This part joins the two legs of a small walking robot and carries 0.15 kg on top. Measure from the hip axis at mid-width. Two hip brackets offer flat tops 37.5 mm above the axis and 35 mm to each side. Each has four M3 threads at 45° on a 14 mm circle, with a 2 mm pin and a 2.1 mm hole on that circle's fore-and-aft line; the pin is at the rear on the right hip and at the front on the left. Their screws, 8 mm long, are driven from above with a 3 mm shank.

A circuit board, 21 mm wide at its mount, lies between the hips and slopes 25° down to the front; its two M3 screws are 10 mm apart, 4.8 mm ahead of the axis and 36.3 mm above it. A snap-in switch needs a 13.6 × 8.6 mm window, its long side fore and aft, 18 mm behind the axis and 40 mm to the right; its clips catch 2 mm below its 15 × 10.5 mm bezel, and its lugs end 15 mm below. A controller, sensors and the tie of the supply cable need spare holes. A hip can stall at 1.62 N m. Indoor use, 500 a year.

The screws need a floor to clamp, a way in and a driver's path from above. A channel on its side, open to the front, gives all three: 100 mm wide, 44 deep and 26 high. Holes of 3.2 mm in the roof lie over the floor's screws.

Inside, 22 mm of height takes the switch's lugs, which end 13 mm below the roof's inner face. The back wall stands 33 mm behind the axis, so the bezel ends 3.5 mm before the bend.

The board's ramp is slit from the floor and bent down 25°, which saves a bracket. It has 4.2 mm holes for clinch nuts, and a relief at each end of its bend.

It is 2 mm 5052-H32. If only 30 mm of floor width resists a stalled hip, the stress is 1620 / (30 × 2² / 6) = 81 MPa, under half of yield. At 500 a year it is laser cut. The channel is too deep and narrow for a normal punch, so it is formed over a mandrel. Dowel holes and the holes near the bends follow in a jig.

The model, in build123d:

```python
"""Pelvis. Lies on its back wall: the roof at +x, the floor at -x, the front at +z, the right at +y. The hip axis is at x = -50.5, z = 33."""

import math
from build123d import *

LEG_SPACING = 70
GROUP_BORE, GROUP_CIRCLE = 8, 14
SMALL_HOLE = 2.9
BOLT_HOLE = 3.4
GROUP_HOLE = 3.2  # ISO 273 fine for M3
DOWEL_SEAT = 1.98
DOWEL_HOLE = 2.1
FORK_DOWEL = (GROUP_CIRCLE / 2, 0)
CLINCH_HOLE = 4.2
SHEET = 2
PELVIS_L, PELVIS_DEPTH, PELVIS_H, PELVIS_CORNER = 100, 44, 26, 4
PELVIS_FRONT = 11  # ahead of the hip axis
PELVIS_BACK = PELVIS_DEPTH - PELVIS_FRONT
# Spare holes: (behind the hip axis, to each side)
ROOF_HOLES = ((-6, 21), (0, 13), (22, 21), (22, 28))
FLOOR_HOLES = ((22, 28),)
RAMP_X, RAMP_L, RAMP_W, RAMP_ANGLE, RAMP_CORNER, RAMP_SLIT = 2, 12.5, 21, 25, 1, 2
RAMP_ROOT = RAMP_X + 2 * SHEET * math.tan(math.radians(RAMP_ANGLE / 2))  # where its bend begins
RAMP_NUTS, RAMP_NUT_PITCH = 7.5, 10  # down the ramp; across it
STOP_AT, STOP_WINDOW, STOP_WINDOW_CORNER = (18, 40), (13.6, 8.6), 0.3
LEAD_IN = 0.3
UP = (Align.CENTER, Align.CENTER, Align.MIN)


def ring(start=0):
    """The four screw places of a hole group."""
    turns = [math.radians(start + 90 * k) for k in range(4)]
    return [(GROUP_CIRCLE / 2 * math.cos(a), GROUP_CIRCLE / 2 * math.sin(a)) for a in turns]


PELVIS_GROUPS = (-LEG_SPACING / 2, 0, LEG_SPACING / 2)
SIDES = {"left": -1, "right": 1}
HIP_SEATS = {side: Plane((-PELVIS_H / 2, out * LEG_SPACING / 2, PELVIS_BACK), x_dir=(0, 0, out), z_dir=(1, 0, 0)) for side, out in SIDES.items()}
RAMP = Plane((SHEET - PELVIS_H / 2, 0, PELVIS_BACK - RAMP_X), x_dir=(0, 0, -1), z_dir=(1, 0, 0)).location * Rot(0, -RAMP_ANGLE, 0)
RAMP_HOLES = [(-RAMP_NUTS, out * RAMP_NUT_PITCH / 2) for out in SIDES.values()]


def hole_group(start=0, hole=GROUP_HOLE):
    with BuildSketch() as group:
        Circle(GROUP_BORE / 2)
        with Locations(*ring(start)):
            Circle(hole / 2)
    return group.sketch


def bolt_group(hole, dowel):
    """What is cut from a sheet on z = 0 that is bolted to another: four holes, its dowel's seat, and opposite that the hole for the other's dowel."""
    with BuildPart() as group:
        with Locations(*ring(45)):
            Cylinder(hole / 2, SHEET, align=UP)
        for way, d in ((1, DOWEL_SEAT), (-1, DOWEL_HOLE)):
            with Locations((way * dowel[0], way * dowel[1])):
                Cylinder(d / 2, SHEET, align=UP)
                Cone(d / 2 + LEAD_IN, d / 2, LEAD_IN, align=UP)
    return group.part


def u_section(span, height, thickness):
    """A bent U that stands on z = 0."""
    with BuildSketch(Plane.XZ) as section:
        with Locations((0, height)):
            RectangleRounded(span, 2 * height, 2 * thickness)
            RectangleRounded(span - 2 * thickness, 2 * (height - thickness), thickness, mode=Mode.SUBTRACT)
        Rectangle(span, height, align=(Align.CENTER, Align.MIN), mode=Mode.INTERSECT)
    return section.sketch


def ramp():
    """The bent strip, from the floor's side of its bend to its tip."""
    half = math.radians(RAMP_ANGLE / 2)
    back = Vector(math.cos(2 * half), -math.sin(2 * half)) * (RAMP_ROOT - RAMP_X + SHEET)
    under = Vector(-math.sin(2 * half), -math.cos(2 * half)) * SHEET
    crease = (-SHEET * math.tan(half), -SHEET)
    with BuildPart() as strip:
        with BuildSketch(Plane.XZ) as section:
            Polygon((-RAMP_L, 0), (-RAMP_L, -SHEET), crease, back + under, back, (0, 0), align=None)
            fillet(section.vertices().sort_by_distance((0, 0))[0], 2 * SHEET)
            fillet(section.vertices().sort_by_distance(crease)[0], SHEET)
        extrude(amount=RAMP_W / 2, both=True)
        fillet(strip.edges().filter_by(Axis.Z).group_by(Axis.X)[0], RAMP_CORNER)
        with Locations(*RAMP_HOLES):
            Hole(CLINCH_HOLE / 2)
    return strip.part


slits = PELVIS_BACK - RAMP_ROOT - RAMP_SLIT / 2
with BuildPart() as pelvis:
    extrude(u_section(PELVIS_H, PELVIS_DEPTH, SHEET), PELVIS_L / 2, both=True)
    # The notch in the floor, with a relief beside each end of the ramp's bend
    with BuildSketch(Plane.YZ), Locations((0, slits)):
        Rectangle(RAMP_W + 2 * RAMP_SLIT, PELVIS_DEPTH, align=(Align.CENTER, Align.MIN))
        with GridLocations(RAMP_W + RAMP_SLIT, 0, 2, 1):
            Circle(RAMP_SLIT / 2)
    extrude(amount=-PELVIS_H, mode=Mode.SUBTRACT)
    fillet(pelvis.edges().filter_by(Axis.X).group_by(Axis.Z)[-1], PELVIS_CORNER)
    with Locations(RAMP):
        add(ramp())
    with Locations(*HIP_SEATS.values()):
        add(bolt_group(BOLT_HOLE, FORK_DOWEL), mode=Mode.SUBTRACT)
    # A driver with a 3 mm shank passes through the roof's hole groups to the hips' screws
    with BuildSketch(Plane.YZ):
        with Locations(*[(y, PELVIS_BACK) for y in PELVIS_GROUPS]):
            add(hole_group(45))
        with Locations((STOP_AT[1], PELVIS_BACK - STOP_AT[0])):
            RectangleRounded(*STOP_WINDOW, STOP_WINDOW_CORNER, rotation=90)
    extrude(amount=PELVIS_H, mode=Mode.SUBTRACT)
    for way, spare in ((1, ROOF_HOLES), (-1, FLOOR_HOLES)):
        with BuildSketch(Plane.YZ), Locations(*[(side * y, PELVIS_BACK - x) for x, y in spare for side in (-1, 1)]):
            Circle(SMALL_HOLE / 2)
        extrude(amount=way * PELVIS_H, mode=Mode.SUBTRACT)
    with BuildSketch(), Locations(*[(0, y) for y in PELVIS_GROUPS]):
        add(hole_group(45))
    extrude(amount=SHEET, mode=Mode.SUBTRACT)

result = pelvis.part
```
